The fog nozzle of a fire monitor is held by a hose coupling that must spin freely while the nozzle stays still. This part links the two. Distances are from its gasket face, toward the jet.

Needs:
- Gasket 65 × 81 × 4.8, pressed by the face. Waterway 60 in diameter.
- Coupling: bore 76, ending at 12.5. It runs on 39 balls of 6 mm, on a 76 circle at 6.5.
- Nozzle barrel: internal thread M76 × 1.5. An O-ring in its end face needs a shoulder 82 across at 40.5. Inside, a stem support 68 across must be held down at 52.5.
- A saddle, 18 wide with a bore of 82, carries an actuator. It is centred at 25.5 and held by four M4 screws at 25°, 60°, 120° and 155°.
- Pressure 16 bar, proof 24 bar, trying to pull the nozzle off over the gasket's bore. Water with foam additive, outdoors.
- Make 300 a year.

All the main faces are round and share one axis, so this is a turned piece. In 6061, anodised, it stays light at the end of the monitor's arm.

The nose is 75.8 across and runs inside the coupling. Its ball race is a pointed arch, cut with a radius of 3.1 to leave room for the anodised layer. At proof pressure the pull is π/4 × 65² × 2.4 = 8.0 kN, or 204 N along the axis for each ball. Under the race 4.9 of wall remains.

A collar of 85 starts 0.3 beyond the coupling's end and covers the gap; its edges are broken for the hand. Behind it the body is 82 across for the saddle. The four M4 holes stop about 2.7 short of the water, so they need no seals.

The M76 thread ends in a relief, so the barrel screws right up to the shoulder and squeezes its O-ring. The end face, at 52.5, holds the stem support.

The part in CadQuery (millimetres):

```python
"""Nozzle base. z runs along the jet; the gasket face lies at z = 167.5, so a height here is the brief's distance plus 167.5."""

import math
import cadquery as cq

BASE_M = 76
PITCH = 0.7
EDGE_BREAK = 0.5

NH_Z1 = 163.5
WATER_R = 30
UNION_Z1 = 180
BASE_Z0 = NH_Z1 + 4
UNION_RACE = (38, 174)
UNION_GAP = 0.3
UNION_ARCH = (3.1, 0.045)  # radius and shift of this race's arcs, with room for the hard anodising
BASE_R, BAND_Z, BASE_Z1 = 41, 208, 220
COLLAR_R, COLLAR_Z0, COLLAR_Z1 = BASE_R + 1.5, UNION_Z1 + UNION_GAP, UNION_Z1 + 3
BASE_OUT = [
    (UNION_RACE[0] - 0.6, BASE_Z0),
    (UNION_RACE[0] - 0.1, BASE_Z0 + 0.5),
    (UNION_RACE[0] - 0.1, COLLAR_Z0),
    (COLLAR_R - EDGE_BREAK, COLLAR_Z0),
    (COLLAR_R, COLLAR_Z0 + EDGE_BREAK),
    (COLLAR_R, COLLAR_Z1 - EDGE_BREAK),
    (COLLAR_R - EDGE_BREAK, COLLAR_Z1),
    (BASE_R, COLLAR_Z1),
    (BASE_R, BAND_Z),
    (BASE_M / 2, BAND_Z),
    (BASE_M / 2, BASE_Z1 - 1),
    (BASE_M / 2 - 1, BASE_Z1),
]
BASE_IN = [(WATER_R, BASE_Z0), (WATER_R, BASE_Z1)]
BASE_RELIEF = (36.9, BAND_Z, BAND_Z + 3)
SADDLE_Z0 = 184
SADDLE_Z1 = 202
SADDLE_ANGLES = (25, 60, 120, 155)
SADDLE_Z = (SADDLE_Z0 + SADDLE_Z1) / 2
TAP_M, TAP_DEPTH, DRILL_DEPTH = 4, 6.2, 7.3


def turned(points):
    """A ring about the z axis from its half section."""
    return cq.Workplane("XZ").polyline(points).close().revolve(360, (0, 0, 0), (0, 1, 0))


def race(r, z, radius, shift):
    """A ball race: four arcs round the row, with their centres beyond the ball's."""
    half = math.sqrt(radius**2 - shift**2) - shift
    mid = radius / math.sqrt(2) - shift
    return (
        cq.Workplane("XZ")
        .moveTo(r + half, z)
        .threePointArc((r + mid, z - mid), (r, z - half))
        .threePointArc((r - mid, z - mid), (r - half, z))
        .threePointArc((r - mid, z + mid), (r, z + half))
        .threePointArc((r + mid, z + mid), (r + half, z))
        .close()
        .revolve(360, (0, 0, 0), (0, 1, 0))
    )


def tapped_hole():
    """A tapped hole that points at the z axis from +x, with a drill point at its end."""
    r = round(TAP_M - PITCH + 0.01, 1) / 2
    points = [
        (0, -1),
        (TAP_M / 2, -1),
        (TAP_M / 2, TAP_DEPTH),
        (r, TAP_DEPTH),
        (r, DRILL_DEPTH),
        (0, DRILL_DEPTH + 0.6 * r),
    ]
    return (
        cq.Workplane("XZ")
        .polyline([(BASE_R - depth, SADDLE_Z + radius) for radius, depth in points])
        .close()
        .revolve(360, (0, SADDLE_Z, 0), (1, SADDLE_Z, 0))
    )


base = turned([*BASE_OUT, *reversed(BASE_IN)])

relief_r, relief_z0, relief_z1 = BASE_RELIEF
base = base.cut(
    cq.Workplane("XY", origin=(0, 0, relief_z0))
    .circle(COLLAR_R)
    .circle(relief_r)
    .extrude(relief_z1 - relief_z0)
)

base = base.cut(race(*UNION_RACE, *UNION_ARCH))

hole = tapped_hole()
for angle in SADDLE_ANGLES:
    base = base.cut(hole.rotate((0, 0, 0), (0, 0, 1), angle))

result = base
```
